The right forearm of a toy boxer is a bare plate with gears; it needs a front cover that keeps fingers off them. Datum: the elbow axis, and the upright wrist axis that crosses it. "Out" is away from the robot. All mm.

- Forearm plate: 6.5 to 8.5 out, front edge 5.5 ahead. Two 3 mm pegs, each with two crush ribs that measure 3.2 across, point forward from there, 4.5 long, 3.5 out, at heights 11 and 27.
- A latch bar on the plate: 8.5 to 13.9 out, 1.7 to 3.9 behind, heights 6.9 to 11.
- Bevel gears 12.3 across turn about the wrist axis and about a cross axis at height 13. A larger wheel runs 6.4 inboard, up to height 21.
- Wrist housing: heights 22.5 to 32.6. The glove turns above height 34.
- A plug 8.8 across covers the elbow outside; a heel boss 8.4 across sits 6 ahead, 11.2 below.

Glove blows of about 1 N; 40,000 yearly.

Everything the cover meets can be reached from the front, so it is a tray that slides on backwards. It is injection moulded in ABS with all openings along that one direction, and parted along the rear rim.

The tray runs from 6 below the elbow, just over the heel boss, to 32.6 above it, below the glove. Side walls are 1.5 mm and the front 1.6 mm. The front's lower half carries a raised panel. Solid, it would be 4 mm thick, and would sink and cool slowly, so it is cored 2.4 mm deep from behind, round the lower boss, to leave 1.6 mm. The inner flank stands 6.3 mm inboard, outside the large wheel's plane. A front that ended there would leave that wheel's teeth, 7.4 to 10.9 mm inboard, bare to fingers. So from the lower rim up to height 22 the front reaches 12 mm inboard, as a plain wing that passes 2 mm ahead of the wheel. The inner flank starts above the wing: it leans inboard toward the rear, and behind the wing that would lock it in the mould. The upper arm's elbow hub, 14 mm across, turns 2.9 mm behind the wing. Both flanks are cut away where the elbow plug, gears and wrist housing stand.

Two 5.6 mm bosses take the pegs in 3 mm sockets. The lower socket runs right through and shows as a small stub in front.

On the outer side three fins hold a pocket, open to the rear and outward, that takes the latch bar with 0.35 mm above and below. It steadies that flank up and down. Three raised bands mark the cuff.

The model, in build123d:

```python
"""Right forearm cover.

Front is -x, out is +y and up is +z. The elbow axis lies at x = -20, z = 99, and the wrist axis at x = -20, y = 42.5.
The left cover is drawn first, at -y, and mirrored at the end.
"""

import math
from functools import cache
from build123d import *

DRAFT, PIN_DRAFT = 1.0, 0.6
GAP = 0.2
LEAD_IN = 0.3
PEG = 3
BOSS = 5.6
WRIST_OUT = 42.5
CUFF_Z = 131.6
COVER_FRONT, COVER_REAR, FRAME_FRONT, FRAME_PEGS, FRAME_PEG_OUT = -31.5, -14.8, -25.5, (110, 126), 46
SIDE = Plane.XZ
END = Plane.YZ
CUT = Mode.SUBTRACT


def tan(degrees):
    return math.tan(math.radians(degrees))


def spot(on, at, height=0):
    return on.from_local_coords((at[0], at[1], height))


def rect(u0, v0, u1, v1, radius=0):
    return [(u0, v0, radius), (u1, v0, radius), (u1, v1, radius), (u0, v1, radius)]


def flipped(points):
    return [(-p[0], *p[1:]) for p in points]


def outline(on, points, height, inset=0):
    """A closed wire with rounded corners, drawn inset from the points."""
    corners = [Vector(p[0], p[1]) for p in points]
    count = len(corners)
    hand = math.copysign(1, sum(corners[k - 1].cross(corners[k]).Z for k in range(count)))
    ways = [(corners[(k + 1) % count] - corners[k]).normalized() for k in range(count)]
    inward = [Vector(-w.Y, w.X) * hand for w in ways]
    corners = [c + (inward[k - 1] + inward[k]) * (inset / (1 + inward[k - 1].dot(inward[k]))) for k, c in enumerate(corners)]
    runs = []
    for k, (corner, point) in enumerate(zip(corners, points)):
        if len(point) < 3 or not point[2]:
            runs.append([corner])
            continue
        turn = math.acos(max(-1, min(1, ways[k - 1].dot(ways[k]))))
        radius = max(point[2] - inset * math.copysign(1, hand * ways[k - 1].cross(ways[k]).Z), 0.3)
        leg = min(radius * math.tan(turn / 2), 0.48 * (corner - corners[k - 1]).length, 0.48 * (corner - corners[(k + 1) % count]).length)
        crown = corner + (ways[k] - ways[k - 1]).normalized() * leg * math.tan(turn / 4)
        runs.append([corner - ways[k - 1] * leg, crown, corner + ways[k] * leg])
    runs = [[spot(on, (p.X, p.Y), height) for p in run] for run in runs]
    edges = []
    for run, following in zip(runs, runs[1:] + runs[:1]):
        if len(run) == 3:
            edges.append(Edge.make_three_point_arc(*run))
        edges.append(Edge.make_line(run[-1], following[0]))
    return Wire(edges)


def drafted(on, points, start, end, edge=0, draft=DRAFT):
    way, lean = math.copysign(1, end - start), tan(draft) * (abs(end - start) - edge)
    wires = [outline(on, points, start), outline(on, points, end - way * edge, lean)]
    return Solid.make_loft(wires + ([outline(on, points, end, lean + edge)] if edge else []), True)


def pad(on, points, start, end, edge=0, mode=Mode.ADD, draft=DRAFT):
    """A drafted extrusion, full size at start, with its far edge chamfered."""
    add(drafted(on, points, start, end, edge, draft), mode=mode)


def pocket(on, points, mouth, floor, edge=0, draft=DRAFT):
    pad(on, points, mouth, floor, edge, CUT, draft)


def prism(on, points, start, end, mode=Mode.ADD):
    """A plain extrusion, for outlines that lie across the mould's draw."""
    extrude(Face(outline(on, points, start)), abs(end - start), dir=on.z_dir * math.copysign(1, end - start), mode=mode)


def revolved(start, toward, profile):
    """A solid of revolution; profile: (radius, distance from start)."""
    axis = Axis(Vector(start), Vector(toward) - Vector(start))
    across = axis.direction.cross(Vector(0.3, 0.5, 0.8)).normalized()
    return Solid.revolve(Face(Wire.make_polygon([axis.position + across * r + axis.direction * t for r, t in profile])), 360, axis)


def turned(start, toward, steps, mode=Mode.ADD):
    """A round bar; steps: (diameter, distance from start)."""
    add(revolved(start, toward, [(0, steps[0][1]), *((d / 2, t) for d, t in steps), (0, steps[-1][1])]), mode=mode)


def boss(on, at, d, start, end, edge=0, mode=Mode.ADD, draft=DRAFT):
    length = abs(end - start)
    tip = d - 2 * tan(draft) * (length - edge)
    turned(spot(on, at, start), spot(on, at, end), [(d, 0), (tip, length - edge)] + [(tip - 2 * edge, length)] * bool(edge), mode)


def socket(on, at, d, mouth, floor, lead_in=LEAD_IN):
    """A drafted hole with a lead-in at its mouth."""
    depth, slope = abs(floor - mouth), 2 * tan(PIN_DRAFT)
    turned(spot(on, at, mouth), spot(on, at, floor), [(d + 2 * lead_in, 0), (d - slope * lead_in, lead_in), (d - slope * depth, depth)], CUT)


def form(on, levels, grow=0, ruled=True, past=0):
    """A sculpted body through levels (height, outline), rim first; grow thickens it all over, and past carries it beyond the rim."""
    way = math.copysign(1, levels[1][0] - levels[0][0])
    return Solid.make_loft([outline(on, points, height + way * (grow if k else -past), -grow) for k, (height, points) in enumerate(levels)], ruled)


@cache
def make_left_forearm_cover():
    inner, outer, low, rear = 36.2, 53, 92.4, COVER_REAR
    back = FRAME_FRONT - 0.05
    rounded = ((rear, 0), (COVER_FRONT + 3, 0.2), (COVER_FRONT + 1.4, 0.6), (COVER_FRONT + 0.4, 1.5), (COVER_FRONT, 2.8))
    body = lambda d: flipped([(inner + 2 + d, low + d, 1.5), (outer - 2 - d, low + d, 1.5), (outer - d, 96 + d, 2), (outer - d, CUFF_Z - min(d, 0.26)), (inner + d, CUFF_Z - min(d, 0.26)), (inner + d, 96 + d, 2)])
    with BuildPart() as part:
        add(form(END, [(x, body(d)) for x, d in rounded]))
        add(form(END, [(COVER_FRONT + 3.5, rect(-outer + 0.3, low + 0.5, -inner - 0.3, 112.5, 3)), (COVER_FRONT - 0.6, rect(-outer + 0.8, low + 1, -inner - 0.8, 110.8, 3)),
                       (COVER_FRONT - 1.9, rect(-outer + 1.8, low + 2, -inner - 1.8, 109.2, 2.6)), (COVER_FRONT - 2.4, rect(-outer + 3.4, low + 3.5, -inner - 3.4, 108, 2))]))
        pad(END, [(-inner - 4, low + 1), (12 - WRIST_OUT, low + 1, 2), (12 - WRIST_OUT, 121, 2), (-inner - 4, 121)], COVER_FRONT + 2, COVER_FRONT, 0.6)  # the wing ahead of the large wheel
        for z in (123, 126.4, 129.8):  # cuff ribs
            add(form(END, [(x - 0.5 * (d > 0), rect(-outer - 0.5 + d, z + (rear - x) / 90, -inner + 0.5 - d, z + 1.4 - (rear - x) / 90)) for x, d in rounded]))
        for z in (104, 107.2, 110.4):  # fins of the side clip
            add(form(END, [(rear, rect(-57, z, -outer + 1, z + 1.5)), (-21, rect(-56.8, z + 0.1, -outer + 1, z + 1.4)), (-27, rect(-outer - 0.2, z + 0.2, -outer + 1, z + 1.3))]))
        pad(END, rect(-56.4, 104.6, -outer + 1, 111.3), rear - 3.8, rear - 5.2)
        pocket(END, rect(-58, 105.55, -outer + 2, 110.35), rear, rear - 3.8)  # for the forearm's latch
        pocket(END, rect(-outer + 1.5, low - 2, -inner - 1.5, CUFF_Z - 1.3), rear, COVER_FRONT + 1.6, 1.2)
        pocket(END, rect(-outer + 1.5, CUFF_Z - 3, -inner - 1.5, CUFF_Z + 2), rear, FRAME_FRONT - GAP)
        prism(SIDE, [(-10, low - 1), (COVER_FRONT + 1.6, low - 1), (COVER_FRONT + 1.6, 121.5), (-10, 122)], 30, WRIST_OUT, CUT)  # no flank behind the wing
        prism(SIDE, [(-10, low - 1), (-22.5, low - 1), (-25, 97), (-25, 103.6), (-10, 103.9)], WRIST_OUT, 60, CUT)
        prism(SIDE, [(-10, 112.4), (-21, 112.7), (-24, 116), (-24.8, 133), (-10, 133)], WRIST_OUT, 60, CUT)
        lower = (-FRAME_PEG_OUT, FRAME_PEGS[0])
        kept = revolved(spot(END, lower, COVER_FRONT - 1), spot(END, lower, back), [(0, 0), (BOSS / 2 + 0.2, 0), (BOSS / 2 + 0.13, 4), (0, 4)])
        add(drafted(END, rect(-outer + 2.3, low + 2.5, -inner - 2.3, 109, 1.5), COVER_FRONT + 2.5, COVER_FRONT - 0.8, 1) - kept, mode=CUT)  # cores the panel round the lower boss
        for z in FRAME_PEGS:
            boss(END, (-FRAME_PEG_OUT, z), BOSS, COVER_FRONT + 1, back)
        boss(END, (-FRAME_PEG_OUT, FRAME_PEGS[0]), 5.4, COVER_FRONT + 1, COVER_FRONT - 3.2, 0.3)
        socket(END, (-FRAME_PEG_OUT, FRAME_PEGS[0]), PEG, back, COVER_FRONT - 3.2)
        socket(END, (-FRAME_PEG_OUT, FRAME_PEGS[1]), PEG, back, COVER_FRONT + 1.3)
    return part.part


piece = make_left_forearm_cover()

with BuildPart() as part:
    add(piece.mirror(Plane.XZ))

result = part.part
```
